A small sealed can at the bow of an underwater vehicle holds a compass and an analogue input module. They need a shelf fixed to the can's rear cap. The front cap comes off separately for service and must not have to be lined up with anything.

Measure from the rear cap's inner face and from the can's axis. The bore is 98 mm. Up to 15 mm from the cap only a 72 mm recess is free. The front cap's spigot begins at 209 mm. The rear cap can be tapped for M3, 5.7 mm deep.

The compass is 64 x 36 x 16 mm and 50 g; the module is 64 x 44 x 18 mm and 60 g. Each has two M3 threads in its base, 52 mm apart lengthwise. Leads from both caps need room above the units. The shelf must not disturb the compass. Allow for knocks of 10 g. We make a single one.

Only 110 g has to be carried, so the shelf can stand out from the rear cap alone, and the front cap needs no joint with it. It is cut by laser from 2 mm 5052 sheet, which is not magnetic, and has one bend.

The shelf is 203 mm long and ends 6 mm short of the front cap's spigot. It lies 20 mm below the axis, so that the upper half of the bore is left for leads. It is 70 mm wide, but narrows to 44 mm for the first 26 mm to pass into the cap's recess. There a tongue turns up, with two M3 screws on the axis, 24 mm apart.

The compass sits at 65 mm and the module at 168 mm. At 10 g they and the shelf's own 78 g bend the neck with 2.1 N m, and 44 x 2²/6 = 29 mm³ makes that about 70 MPa.

The model, in CadQuery:

```python
"""Can tray. Origin: on the rear cap's inner face, 20 mm below the can's axis, at the shelf's underside; x runs toward the front cap, z up."""

import cadquery as cq

CLEAR = {3: 3.4, 4: 4.5, 5: 5.5, 6: 6.6}  # clearance holes
TRAY_NECK = 26
COMPASS, CONVERTER = (64, 36, 16, ((-26, 0), (26, 0))), (64, 44, 18, ((-26, 0), (26, 0)))
COMPASS_AT, CONVERTER_AT = (65, 0), (168, 0)
CAN_TRAY = (70, 20)
CAN_TRAY_L = 203
CAN_TRAY_T = 2
CAN_TRAY_TONGUE = 44
CAN_SCREW_X = 12


def holes_of(unit, *places):
    return [(x + a, y + b) for x, y in places for a, b in unit[3]]


CAN_SCREWS = holes_of(COMPASS, COMPASS_AT) + holes_of(CONVERTER, CONVERTER_AT)
FLANGE_OVER = 10  # of a tray's flange, past its screws


def tray(width, drop, screws, length, t, tongue, end):
    """A shelf along x with a tongue bent up at the cap's end. end: place and size of the tongue's holes."""
    top = drop + FLANGE_OVER
    strip = (
        cq.Workplane("XZ")
        .polyline([(0, 0), (length, 0), (length, t), (t, t), (t, top), (0, top)])
        .close()
        .extrude(tongue / 2, both=True)
        .edges(cq.selectors.NearestToPointSelector((t, 0, t)))
        .fillet(t)
        .edges(cq.selectors.NearestToPointSelector((0, 0, 0)))
        .fillet(2 * t)
    )
    shelf = (
        cq.Workplane("XY")
        .box(length - TRAY_NECK, width, t, centered=(False, True, False))
        .edges("|Z")
        .fillet(4)
        .translate((TRAY_NECK, 0, 0))
    )
    shelf_holes = cq.Workplane("XY").pushPoints(screws).circle(CLEAR[3] / 2).extrude(t)
    y, d = end
    tongue_holes = cq.Workplane("YZ").pushPoints([(-y, drop), (y, drop)]).circle(d / 2).extrude(t)
    return strip.union(shelf).cut(shelf_holes).cut(tongue_holes)


result = tray(*CAN_TRAY, CAN_SCREWS, CAN_TRAY_L, CAN_TRAY_T, CAN_TRAY_TONGUE, (CAN_SCREW_X, CLEAR[3]))
```
